Design a plug for the ends of a square aluminium tube, 20 mm outside with a 1.5 mm wall, which carries a drone's cargo cage. Two vertical M3 bolts clamp a fitting round the tube, 7.5 and 40.5 mm in from its end, and must not squash it. The end must also be shut against dirt and rain. Nothing else lies inside the tube near the end. Each aircraft takes four, so 160 a year.

To stop the crushing, something must stand between the tube's walls at both bolts, so the plug reaches 46 mm in, past the second one. Its body is 16.6 mm square in a 17 mm bore: it slides in by hand, and the walls can close by only 0.4 mm before it bears. The two bolts pass through 3.4 mm holes and keep it in place.

Between them no support is needed, and a 22 x 12 mm window from side to side takes out material there. A 1.5 mm cap with the tube's own outline shuts the end. Sintered PA12 suits 160 small pieces a year without a mould, and does not corrode against aluminium.

The model, in build123d:

```python
"""Rail plug."""

from build123d import *

CLEAR = {3: 3.4, 4: 4.5, 5: 5.5}  # ISO 273, medium
LEAD_IN = 0.4
FITTING_PLAY = 0.4
RAIL = 20
RAIL_WALL = 1.5
RAIL_CORNER_R = 2
RAIL_L = 532
RAIL_PLUG_L, RAIL_PLUG_CAP, RAIL_PLUG_WINDOW = 46, 1.5, (22, 12)
HANGER_X = 242
HANGER_BOLT_X = 16.5


def turned(point, angle):
    """A point of the plan, turned about the centre."""
    p = Vector(*point).rotate(Axis.Z, angle)
    return (p.X, p.Y)


def pair(centre, half, angle=0):
    """Two screw places, one on each side of a centre."""
    dx, dy = turned((half, 0), angle)
    return [(centre[0] + s * dx, centre[1] + s * dy) for s in (-1, 1)]


# It shuts the rail's end and fills it under the hanger's bolts, so that they cannot crush it.
side = RAIL - 2 * RAIL_WALL - FITTING_PLAY
with BuildPart() as plug:
    with BuildSketch(Plane.YZ):
        RectangleRounded(side, side, 1)
    extrude(amount=-RAIL_PLUG_L)
    chamfer(edges().group_by(Axis.X)[0], LEAD_IN)
    with BuildSketch(Plane.YZ):
        RectangleRounded(RAIL, RAIL, RAIL_CORNER_R)
    extrude(amount=RAIL_PLUG_CAP)
    with BuildSketch(Plane.XZ):
        with Locations((HANGER_X - RAIL_L / 2, 0)):
            RectangleRounded(*RAIL_PLUG_WINDOW, 3)
    extrude(amount=RAIL / 2, both=True, mode=Mode.SUBTRACT)
    with Locations(*pair((HANGER_X - RAIL_L / 2, 0), HANGER_BOLT_X)):
        Hole(CLEAR[3] / 2)

result = plug.part
```
